Thrust from a ball screw has to reach a carriage on the other side of an upright deck. With the screw's axis as datum, the carriage has a pocket whose floor is 39 mm away; it measures 28.04 mm across the screw and 14.04 mm along it, with holes for M4 screws 8 mm either side of the axis. Between them is the deck, with a window 31 mm high and 80 mm long, through which the piece travels 58 mm. The ball nut has a 14 mm body, 12 mm long, and a flange 27 mm across, cut to 18 mm by flats toward the carriage and away from it, with M3 holes on a 21 mm circle at 60, 120, 240 and 300 degrees from the carriage's direction. It must be able to find its own centre on the screw. Rubber stops, 8 mm across, strike both faces 16 mm from the axis, toward the carriage. The worst knock brings 200 N along the screw. Plan for 300 a year in clean air.

This is a short arm in bending, and it must not strain the screw. I mill it from 6061 as a block 28 x 14 mm in section, reaching from 12 mm behind the screw to the pocket's floor. It passes the window with 1.5 mm above and below.

At the foot the knock gives 200 x 39 = 7.8 N m. Over 28 x 14²/6 = 915 mm³ that is about 9 MPa. The same moment, on a 7 mm lever, puts some 560 N on each of the two M4 screws; their threads are 11 mm deep.

The bore is 14.4 mm, 0.2 mm clear all round the nut. The nut can settle on the screw before its flange is tightened, so a bracket up to 0.2 mm out of place does not bend the screw. A face out of square still would, so the face under the flange must be milled square to the foot. Four M3 threads take the flange. The faces stay flat and plain 16 mm from the axis, where the stops strike.

The model, in FreeCAD:

```python
"""Nut bracket."""

import math

import FreeCAD as App
import Part
from FreeCAD import Vector

PITCH = {2: 0.4, 2.5: 0.45, 3: 0.5, 4: 0.7, 5: 0.8}  # ISO 261 coarse
LEAD_IN = 0.5


def polar(radius, *angles):
    return [(radius * math.cos(math.radians(a)), radius * math.sin(math.radians(a))) for a in angles]


SCREW_X = -31
DECK_X = -9
DECK_T = 8
SEAT = 1
BLOCK_H = 10
BLOCK_X = DECK_X + DECK_T - SEAT + BLOCK_H
CARRIAGE_X = BLOCK_X - SEAT
FOOT_V = (-8, 8)
NUT_D = 14
NUT_SCREWS = polar(10.5, 60, 120, 240, 300)
NUT_SEAT = NUT_D + 0.4  # the nut finds its place on the screw before its flange is tightened
NUT_BRACKET_T, NUT_BRACKET_H, NUT_BRACKET_U, NUT_BRACKET_DEEP = 14, 28, (-12, CARRIAGE_X + SEAT - SCREW_X), 11


def over(points, z):
    return [App.Placement(Vector(u, v, z), App.Rotation()) for u, v in points]


def facing(points, way):
    """Places at these points whose z looks along way."""
    turn = App.Rotation(Vector(0, 0, 1), Vector(*way))
    return [App.Placement(Vector(*p), turn) for p in points]


def tapped(places, d, deep):
    """A thread at its major diameter; a blind one is drilled three pitches deeper."""
    drill = deep + 3 * PITCH[d]
    holes = []
    for place in places:
        for radius, depth in ((d / 2, deep), ((d - PITCH[d]) / 2, drill)):
            hole = Part.makeCylinder(radius, depth, Vector(0, 0, -depth))
            holes.append(hole.transformed(place.toMatrix()))
    return holes


def bored(z, d):
    """A seat on the piece's axis, entered from z through a lead-in."""
    return [
        Part.makeCylinder(d / 2, z),
        Part.makeCone(d / 2, d / 2 + LEAD_IN, LEAD_IN, Vector(0, 0, z - LEAD_IN)),
    ]


def both(size):
    return -size / 2, size / 2


def feet(u, thick):
    return [(u, v, thick / 2) for v in FOOT_V]


def nut_bracket_outline():
    back, foot = NUT_BRACKET_U
    low, high = both(NUT_BRACKET_H)
    chamfer = 2
    points = [
        Vector(back + chamfer, low, 0),
        Vector(foot, low, 0),
        Vector(foot, high, 0),
        Vector(back + chamfer, high, 0),
        Vector(back, high - chamfer, 0),
        Vector(back, low + chamfer, 0),
    ]
    return Part.Face(Part.makePolygon(points + points[:1]))


bracket = nut_bracket_outline().extrude(Vector(0, 0, NUT_BRACKET_T))
for hole in (
    bored(NUT_BRACKET_T, NUT_SEAT)
    + tapped(over(NUT_SCREWS, NUT_BRACKET_T), 3, 7.5)
    + tapped(facing(feet(NUT_BRACKET_U[1], NUT_BRACKET_T), (1, 0, 0)), 4, NUT_BRACKET_DEEP)
):
    bracket = bracket.cut(hole)

result = bracket.removeSplitter()
Part.show(result)
```
